- Holds the two limit switches of a rope hoist beside its drum.
- Datum: drum axis along y, y = 0 at mid-drum; x forward, z up.
- Fixed to the outer face of an end plate at y = −67, which ends at x = 92. Its M4 threads are at x = 78, z = −44 and −26.
- Switches: fixed against a face at x = 97, each by two M4 screws 25.4 mm apart along y, at z = −41. Middles at y = 44.9 and −9.5.
- A travelling cam presses their levers downward with about 1.6 N. It belongs to a slide whose front is at x = 93.
- Setting: each switch ±2.5 mm along y; both together ±1 mm in height.
- Inside a cover, slight oil mist. 150 a year.

Each switch needs its own setting along the drum, and both share one height. One angle with two sets of slots gives that: laser-cut from 3 mm galvanised sheet and folded once, with no paint to flake near the contacts.

The short foot lies on the end plate. Its two slots run upright and allow 1 mm either way. The long leg passes the plate's edge with 5 mm to spare and the slide with 4 mm. It runs 137 mm along the drum, to 22 mm past the upper switch's middle.

Four slots, 4.5 mm wide, let the switches move 2.5 mm either way.

The leg stands on edge. The cam's push therefore works against its 32 mm height, not its 3 mm thickness.

The model, in CadQuery:

```python
"""Switch bracket."""

import math
import cadquery as cq

LIFT, LIFT_LEFT = 2500, 105  # rope travel, and how much of it is left above the handle on the rope, as drawn; the coiled cable round the rope closes up 80 beyond the upper limit, and the hoist's brake needs 40 to stop
DRUM_PITCH = 110
DRUM_LEAD = 6
GROOVE_FROM = -22
DRUM_BEARING = (45, 68, 12)
DEAD_TURNS = 3
ROPE_Y = GROOVE_FROM + DRUM_LEAD * (DEAD_TURNS + (LIFT - LIFT_LEFT) / (math.pi * DRUM_PITCH))  # where the rope leaves the drum
PLATE_Y = -55
PLATE_W = 184
SWITCH_HOLES = (-12.7, 12.7)
LIMIT_Z = -41
BRACKET_X = 97
BRACKET_Z = -35
BRACKET_T = 3
BRACKET_W = 32
BRACKET_FOOT = 26
LIMIT_SET, BRACKET_SET = 2.5, 1  # slots set each switch along the drum, by 140 of rope either way, and the bracket toward the cam
LIMIT_AHEAD = 5.5
GATE_UP, GATE_DOWN = DRUM_LEAD * LIFT_LEFT / (math.pi * DRUM_PITCH), DRUM_LEAD * (LIFT - LIFT_LEFT) / (math.pi * DRUM_PITCH)
LIMIT_Y = ROPE_Y + GATE_UP + LIMIT_AHEAD, ROPE_Y - GATE_DOWN - LIMIT_AHEAD
BRACKET_SCREWS = [(PLATE_W / 2 - 14, BRACKET_Z + dz) for dz in (-9, 9)]

PLATE_T = DRUM_BEARING[2]
PLATE_OUT = PLATE_Y - PLATE_T
BRACKET_END = LIMIT_Y[0] + 22
LIMIT_SCREWS = [(y + dy, LIMIT_Z) for y in LIMIT_Y for dy in SWITCH_HOLES]

t, slot = BRACKET_T, 4.5

# a strip bent with an inner radius of one thickness
bracket = (
    cq.Workplane("XY", origin=(0, 0, BRACKET_Z))
    .moveTo(BRACKET_X - BRACKET_FOOT, PLATE_OUT - t)
    .lineTo(BRACKET_X - t, PLATE_OUT - t)
    .tangentArcPoint((2 * t, 2 * t))
    .lineTo(BRACKET_X + t, BRACKET_END)
    .lineTo(BRACKET_X, BRACKET_END)
    .lineTo(BRACKET_X, PLATE_OUT + t)
    .tangentArcPoint((-t, -t))
    .lineTo(BRACKET_X - BRACKET_FOOT, PLATE_OUT)
    .close()
    .extrude(BRACKET_W / 2, both=True)
)

limit_slots = (
    cq.Workplane("YZ", origin=(BRACKET_X, 0, 0))
    .pushPoints(LIMIT_SCREWS)
    .slot2D(2 * LIMIT_SET + slot, slot)
    .extrude(t)
)
bracket_slots = (
    cq.Workplane("XZ", origin=(0, PLATE_OUT, 0))
    .pushPoints(BRACKET_SCREWS)
    .slot2D(2 * BRACKET_SET + slot, slot, 90)
    .extrude(t)
)

result = bracket.cut(limit_slots).cut(bracket_slots)
```
